We need 3,000 guide rails a year, two to a gripper. A pair holds and guides two sliding jaws on a 40 mm square aluminium block. Design the +Y rail; the other is the same piece turned round. Datum: centre of the block's top face.

The jaws slide along X. Their side grooves have floors at Y 5.375 and run from Z 1.775 to 5.225. The jaw's foot below reaches Y 6.9. Each jaw's guide force acts 22 to 25 mm out. Opening lifts the rail with 196 N, at worst at one jaw.

The block offers M3 threads at (±13.5, 17) and 2 mm dowels at (±17, 13). A flange below presses up at Y 7.5 to 10.9 with 177 N. Side play must be adjustable. The rail carries a cover (M2 at (0, 11)) and sensor brackets (M3 at (±7.5, 17)).

Stay within X ±33 and Y 22.5. Greased, indoors.

A tongue 3.4 mm thick, from Z 1.8 to 5.2, fills the jaw's groove with 0.05 mm of play. Its tip at Y 5.4 is open to a grinding wheel. I mill the rail from 42CrMo4, induction harden and grind the tongue, and nickel plate the whole against rust.

The rail is 49 mm long, so it overhangs the block and backs the guide force out to 24.5 mm. At 25 mm the jaw also rubs lightly on the tongue's other face. Beyond the block its ends taper, because only the tongue is needed there. A rebate out to Y 7.5 clears the jaw's foot by 0.6 mm.

Lifting pries the rail about the block's outer edge and puts up to 1.4 kN on the M3 screw nearer the loaded jaw. The heads sit in open pockets on 2.5 mm of steel. The dowel holes are 2.15 mm, so the rail can be set to the jaws before compound fixes it on the pins.

The part in CadQuery (millimetres):

```python
"""Guide rail. The rail of the +Y side, about the gripper's centre line."""

from math import radians, tan
import cadquery as cq

M2 = 2
M3 = 3
MOUTH = 0.1  # countersink at the dowel holes' mouths
M3_CLEARANCE = 3.4
BLOCK_W = 40
RAIL_SCREW_X, RAIL_SCREW_Y = 13.5, 17
DOWEL_X = 17
DOWEL_Y = 13
RAIL_L, RAIL_H, RAIL_TAPER, RAIL_EDGE = 49, 5.2, 20, 0.3
TONGUE_Y, TONGUE_Z = 5.4, 1.8
REBATE_Y, REBATE_R = 7.5, 0.5
SCREW_POCKET_W, SCREW_SEAT_Z = 6.1, 2.5
DOWEL_HOLE_D = 2.15  # lets each rail be set 0.06 either way, and takes up errors in the dowels' pitch
SENSOR_HOLE_X, SENSOR_HOLE_Y = 7.5, 17
COVER_SCREW_Y = 11
HALF = BLOCK_W / 2
TAPER_Y = HALF - (RAIL_L / 2 - HALF) / tan(radians(RAIL_TAPER))


def corners(x, y):
    """Four places, symmetric about both centre lines."""
    return [(x, y), (-x, y), (-x, -y), (x, -y)]


rail = (
    cq.Workplane("XY")
    .polyline([(RAIL_L / 2, TONGUE_Y), (RAIL_L / 2, TAPER_Y), (HALF, HALF),
               (-HALF, HALF), (-RAIL_L / 2, TAPER_Y), (-RAIL_L / 2, TONGUE_Y)])
    .close()
    .extrude(RAIL_H)
    .faces(">Z").edges().chamfer(RAIL_EDGE)
)

# Rebate for the jaws' feet, which leaves the tongue
rebate = (
    cq.Workplane("XY")
    .box(RAIL_L, 2 * REBATE_Y, 2 * TONGUE_Z)
    .edges("|X").fillet(REBATE_R)
)
rail = rail.cut(rebate)
rail = rail.edges("|X").edges("<Y").edges("<Z").chamfer(RAIL_EDGE)

# Open pockets for the screw heads
pockets = (
    cq.Workplane("XY")
    .workplane(offset=SCREW_SEAT_Z)
    .pushPoints([(RAIL_SCREW_X, HALF), (-RAIL_SCREW_X, HALF)])
    .slot2D(2 * (HALF - RAIL_SCREW_Y) + SCREW_POCKET_W, SCREW_POCKET_W, 90)
    .extrude(RAIL_H)
)
rail = rail.cut(pockets)

result = (
    rail.faces(">Z").workplane(origin=(0, 0, RAIL_H))
    .pushPoints(corners(RAIL_SCREW_X, RAIL_SCREW_Y)[:2])
    .hole(M3_CLEARANCE)
    .pushPoints(corners(DOWEL_X, DOWEL_Y)[:2])
    .cskHole(DOWEL_HOLE_D, DOWEL_HOLE_D + 2 * MOUTH, 90)
    .pushPoints(corners(SENSOR_HOLE_X, SENSOR_HOLE_Y)[:2])  # for sensor brackets
    .hole(M3)
    .pushPoints([(0, COVER_SCREW_Y)])
    .hole(M2)
)
```
